In a small drone's outrunner motor this fixed piece holds two flanged ball bearings (5 mm outside, 2.5 mm wide, of which a 6.2 mm flange takes 0.6) and the wound stator. With z = 0 at the face that rests on the drone's arm, one bearing's flange lies below z = 0 and the other's on top at z 6.3; the stator has a 6.64 mm bore, its core spans z 3.2 to 6.2 and its coils hang 0.8 mm lower, and the rotor's rim, 15.9 mm inside, turns above z 2.8, with magnets in it that leave only 14.4 mm from z 2.9 up. Three M1.6 screws come up from the arm on a 10 mm circle, reaching z 1.9, three winding leads of 0.8 mm must pass down inside the rotor's rim, the motor gives 7 N mm at most and 0.7 N of lift, and 400,000 are needed a year.

The bearings must share one axis, or the 2 mm shaft binds. A straight bore right through the piece lets one reamer cut both seats, at 4.99 mm for a light press on 5 mm rings. That makes it a turned part, and 6061-T6 aluminium cuts cleanly, takes threads and leads heat from the winding into the flange.

The tube is 6.6 mm outside, which leaves 0.8 mm of wall and a 0.02 mm glue gap a side to the stator. A ledge of 7.4 mm diameter stops the core at z 3.2. The flange is 2 mm thick, so the coils clear it by 0.4 mm and the screws get nearly 2 mm of thread, over five turns.

At 13.2 mm the flange surrounds the screw circle and stays below the turning rim. A notch 3 mm wide, milled midway between two screws, takes the leads side by side and lets them drop clear of the rotor.

The model, in build123d:

```python
"""Motor base. Bearing tube, and a flange with a notch through which the leads drop clear of the bell"""

import math
from build123d import *

BASE_D, BASE_THICK, TUBE_D, TUBE_TOP, LEDGE_D = 13.2, 2.0, 6.6, 6.3, 7.4
LEAD_NOTCH, LEAD_NOTCH_R = 3, 5.4  # in the base's flange: wide, and the centre of its end
MOTOR_PCD = 10
MOTOR_THREAD = 1.6
BORE_CHAMFER = 0.15
BEARING_SEAT = 4.99
STACK_Z = 3.2


def polar(radius, degrees):
    return radius * math.cos(math.radians(degrees)), radius * math.sin(math.radians(degrees))


def motor_screws():
    return [polar(MOTOR_PCD / 2, turn) for turn in (0, 120, 240)]


def base_profile():
    """Radius and height of the motor base's outside, from the top of its tube down."""
    return [(TUBE_D / 2 - 0.2, TUBE_TOP), (TUBE_D / 2, TUBE_TOP - 0.2), (TUBE_D / 2, STACK_Z), (LEDGE_D / 2, STACK_Z), (LEDGE_D / 2, BASE_THICK),
            (BASE_D / 2 - 0.4, BASE_THICK), (BASE_D / 2, BASE_THICK - 0.4), (BASE_D / 2, 0)]


bore = BEARING_SEAT / 2
with BuildPart() as base:
    with BuildSketch(Plane.XZ):
        Polygon((bore + BORE_CHAMFER, 0), *base_profile()[::-1], (bore + BORE_CHAMFER, TUBE_TOP), (bore, TUBE_TOP - BORE_CHAMFER), (bore, BORE_CHAMFER), align=None)
    revolve(axis=Axis.Z)
    with Locations(*[(x, y, BASE_THICK) for x, y in motor_screws()]):
        Hole(MOTOR_THREAD / 2, BASE_THICK)
    with BuildSketch():
        SlotCenterPoint((-BASE_D / 2, 0), (-LEAD_NOTCH_R, 0), LEAD_NOTCH)
    extrude(amount=BASE_THICK, mode=Mode.SUBTRACT)

result = base.part
```
